Steel pallets for bagged goods have three lines of paired lengthwise members, one above the other. One part serves as both upper and lower member.

- The pallet is 1,300 mm long, and the members run its full length.
- Three posts, 60 x 60 mm, are welded between each pair. Measured from mid-length they stand at -620, 0 and +620 mm.
- Cross slats are welded on the upper member. The lower one rests on a flat steel rail or on the floor.
- Each member may be up to 40 mm high.
- Worst load: a fork truck lifts the pallet with 1,000 kg on it by cross tubes at -620 and +620 mm. The middle line then carries up to 6.1 kN, spread along its length.
- Pallets are knocked about in dusty yards.
- Quantity: 480 a year.

With 480 a year and welds on several faces, a standard hollow section cut to length is the cheapest answer. I take 60 x 30 x 2 mm tube in S235, 1,300 mm long. The 60 mm width matches the posts, and the flat faces take slats and rail without any preparation.

The fork lift decides the wall. The line spans 1,240 mm between the cross tubes, with 4.7 N/mm on the upper member. The middle post makes both members sag together, so it passes about 1.8 kN to the lower one. That bends the lower tube with 1,830 x 1,240/4 = 567,000 N·mm. Its section modulus, with the rounded corners, is about 3,390 mm³, which gives 167 N/mm², below the 235 at which this steel yields.

There are no holes or end caps in it. A saw stop sets the only dimension that matters.

CAD program (CadQuery, mm):

```python
"""Pallet runner."""

import cadquery as cq

PALLET_Y = 1300
RUNNER_W = 60
RUNNER_H = 30
PALLET_WALL = 2


def box_tube(width, height, wall, length):
    """Hollow section along z, about its middle."""
    outer = cq.Workplane("XY").box(width, height, length).edges("|Z").fillet(2 * wall)
    inner = (
        cq.Workplane("XY")
        .box(width - 2 * wall, height - 2 * wall, length)
        .edges("|Z")
        .fillet(wall)
    )
    return outer.cut(inner)


def make_pallet_runner():
    return box_tube(RUNNER_W, RUNNER_H, PALLET_WALL, PALLET_Y)


result = make_pallet_runner()
```
